- Purpose: keeps a toy's spark shaft below 2,200 rpm when the spring is fully wound, and leaves it free below about 600 rpm.
- Surplus torque to absorb: 0.5 N mm.
- Shaft end: a steel stub, 1.2 mm in diameter and 4.6 mm long, behind a 1.5 mm shoulder.
- It turns inside a fixed plastic drum of 17 mm bore. The drum's floor is 0.4 mm behind the shoulder, and its rim 4.8 mm in front of it.
- Seen from the open end of the drum, it turns anticlockwise.
- Runs last some 25 s. Oil from the nearby bearing may reach it.
- One for each toy, 100,000 a year.

Braking that starts at a set speed suggests weights that fly out, and rubber can be weight, hinge and brake lining in one moulding. I use nitrile rubber, since oil can reach it, and have it loaded with barytes to 1.7 g/cm³, for heavier shoes.

Two shoes stand 0.4 mm off the drum at rest. Each hangs on an arm 1.1 mm thick, which springs from a central spoke, and trails it in the direction of rotation, so that the drum's drag doesn't jam it outward.

A shoe has about 63 mm² × 4.6 mm of rubber, or 0.49 g, with its centre 4.8 mm from the axis. At 2,200 rpm it pulls outward with 0.125 N. At 600 rpm the pull is only 0.009 N, which the arm holds back. That leaves 0.116 N, but the drum's drag also lifts a trailing shoe. About the middle of the arm, the pull has a lever of 6.6 mm, the drum's push 6.9 mm and its drag 8.5 mm. With a friction coefficient of 0.5, the push is 0.116 × 6.6 / (6.9 + 0.5 × 8.5) = 0.0687 N, and the brake torque about 2 × 0.0687 × 0.5 × 8.5 = 0.58 N mm.

That covers the surplus of 0.5 N mm. Plain nitrile rubber, of 1.2 g/cm³, would give only 0.58 × 1.2 / 1.7 = 0.41 N mm, which is 0.09 N mm short, and let the shaft run past 2,200 rpm. The arms are 1.1 mm thick to hold the heavier shoes back: with a modulus of 5 MPa, it takes about 0.009 N to bring a shoe to the drum, which is its pull at 600 rpm. Arms of 1 mm would let the shoes brake from some 520 rpm.

Oil on the drum can lower the coefficient to some 0.2, and the torque to 0.3 N mm, which is too little. The bearing beside the drum is therefore to get a trace of grease in place of oil. Both speeds are to be tested.

The 1 mm bore grips the 1.2 mm stub by its stretch.

CAD program (FreeCAD, mm):

```python
"""Governor rotor. Two shoes of barytes-loaded rubber on thin arms. From 600 rpm they fly out against the drum, and keep the spark shaft under 2,200, which is 1.5 steps of each leg a second."""

import math

import FreeCAD as App
import Part
from FreeCAD import Vector

DRUM_BORE = 17
ROTOR_WIDE, ROTOR_HUB_D, ROTOR_GAP = 4.6, 3.4, 0.4
ROTOR_BORE = 1
ROTOR_ARM_R, ROTOR_SHOE_R = (6.3, 7.4), 2.7
ROTOR_SPOKE, ROTOR_SLIT, ROTOR_ARM = 2.4, 1, 30  # the arm in degrees; it and its shoe trail the spoke

Z = Vector(0, 0, 1)


def sector(inner, outer, start, stop):
    """A piece of a ring between two angles."""
    a, b = [
        Part.ArcOfCircle(Part.Circle(Vector(), Z, r), math.radians(start), math.radians(stop))
        for r in (inner, outer)
    ]
    band = Part.Wire([
        b.toShape(),
        Part.LineSegment(b.EndPoint, a.EndPoint).toShape(),
        a.toShape(),
        Part.LineSegment(a.StartPoint, b.StartPoint).toShape(),
    ])
    return Part.Face(band).extrude(Z * ROTOR_WIDE)


def bar(length, width):
    """A bar across the axis, as thick as the rotor."""
    return Part.makeBox(length, width, ROTOR_WIDE, Vector(-length / 2, -width / 2, 0))


(inner, outer), rim = ROTOR_ARM_R, DRUM_BORE / 2 - ROTOR_GAP

shoe = sector(ROTOR_SHOE_R, rim, -180, -ROTOR_ARM)
shoe = shoe.cut(bar(DRUM_BORE, ROTOR_SPOKE + 2 * ROTOR_SLIT))
corners = [e for e in shoe.Edges if math.hypot(e.CenterOfMass.x, e.CenterOfMass.y) > rim - 0.01]
shoe = shoe.makeFillet(0.5, corners)
arm = sector(inner, outer, -ROTOR_ARM, 0)

spoke = bar(2 * outer, ROTOR_SPOKE).common(Part.makeCylinder(outer, ROTOR_WIDE))
hub = Part.makeCylinder(ROTOR_HUB_D / 2, ROTOR_WIDE)
weights = [s.rotated(Vector(), Z, angle) for angle in (0, 180) for s in (shoe, arm)]

rotor = spoke.multiFuse([hub] + weights)
rotor = rotor.cut(Part.makeCylinder(ROTOR_BORE / 2, ROTOR_WIDE))

result = rotor.removeSplitter()
Part.show(result)
```
